Design the clamp body of a breaker terminal. Datum: the front face of a fixed copper strap, 9 mm wide and 1.2 mm thick, where the screw's axis meets it; x forward, y toward the case's end.

An M5 x 12 screw bears on the strap with its tip. Turning it draws the clamp 7 mm forward, squeezing a wire of 0.75 to 25 mm² (up to about 6.5 mm across) against the strap's back. At 3.5 N·m the screw pulls 3.5 kN.

The pocket allows 6.95 mm to each side, y −5.6 to 5.5, and x back to −10.6. Behind that, a slot at y 4.6 to 7.1 runs back to x −15.2. The wire's mouth in the case is 8 mm wide and starts at x −8.5. With the clamp drawn forward, no wire may slip in behind it.

The wire must not pull out. 600,000 a year, in ordinary cabinet air.

The clamp must hold 3.5 kN in a small pocket. I fold it from a blank of 2 mm steel strip, 10 mm wide, with a tab on the floor's edge for the apron. The strip's ends lap under the screw and are tapped together: 4 mm of thread, or five pitches.

Open, it leaves 7.3 mm between its floor and the strap's back, enough for the thickest wire. Inside it is 9.6 mm wide.

A thin wire in the middle loads the floor most. The sides are no stiffer than the floor and hold its ends only in part, so it sees about 3,500 x 9.6 x 3 / 16 = 6,300 N·mm on about 5.3 mm³, close to 1,200 MPa. Mild sheet would yield, so the cage is carbonitrided, then zinc-plated and baked against hydrogen embrittlement. A torque test must confirm it.

Four coined grooves, 0.2 mm deep, grip the wire. An apron 7 mm wide, bent back from the floor, follows the cage forward and closes the mouth behind it to within 0.5 mm.

The part in build123d (millimetres):

```python
"""Cage. The two ends of the strip lap, and are tapped together.

Drawn about the screw's axis, X forward, Z toward the case's end (the brief's y).
With the clamp open, the origin lies 0.25 in front of the strap's front face.
"""

from build123d import *

PITCH = 17.8
SIDE = PITCH / 2
SCREW_D = 5
BEND_R = 1.2
CAGE_T = 2
CAGE_R = 1
CAGE_W = 10
CAGE_HALF = 5.8
CAGE_FLOOR = -9.75
CAGE = [(1, -3.8), (1, CAGE_HALF), (CAGE_FLOOR, CAGE_HALF), (CAGE_FLOOR, -CAGE_HALF), (3.05, -CAGE_HALF), (3.05, 5.5)]
SERRATIONS, SERRATION = (-3, -1.5, 0, 1.5), (6, 0.8, 0.2)  # coined across the floor: length, width, depth
APRON_ROOT, APRON_L, APRON_W, APRON_RELIEF = 3.9, 4.5, 7, -6.7  # shuts the mouth behind the rising cage
APRON_AT = APRON_ROOT + CAGE_R + CAGE_T / 2
APRON = [(CAGE_FLOOR, 0), (CAGE_FLOOR, APRON_AT), (CAGE_FLOOR - CAGE_T / 2 - APRON_L, APRON_AT)]
CUT = Mode.SUBTRACT


def block(x0, x1, y0, y1, z0, z1, mode=Mode.ADD):
    low = Vector(min(x0, x1), min(y0, y1), min(z0, z1))
    add(Solid.make_box(abs(x1 - x0), abs(y1 - y0), abs(z1 - z0), Plane(low)), mode=mode)


def strip(path, thickness, width, radius=BEND_R):
    """A strip bent along its centre line."""
    with BuildSketch() as edge:
        with BuildLine():
            FilletPolyline(path, radius=radius + thickness / 2)
        trace(line_width=thickness)
    extrude(edge.sketch, width / 2, both=True)


(length, width, depth), floor = SERRATION, CAGE_FLOOR + CAGE_T / 2
with BuildPart() as apron:
    strip(APRON, CAGE_T, APRON_W, CAGE_R)
with BuildPart() as cage:
    strip(CAGE, CAGE_T, CAGE_W, CAGE_R)
    block(floor - CAGE_T, APRON_RELIEF, -SIDE, SIDE, APRON_ROOT, CAGE_W, CUT)
    add(apron.part, rotation=(90, 0, 0))
    for z in SERRATIONS:
        block(floor - depth, floor, -length / 2, length / 2, z - width / 2, z + width / 2, CUT)
    with Locations(Plane.YZ):
        Cylinder(SCREW_D / 2, 5 * CAGE_T, mode=CUT)

result = cage.part
```
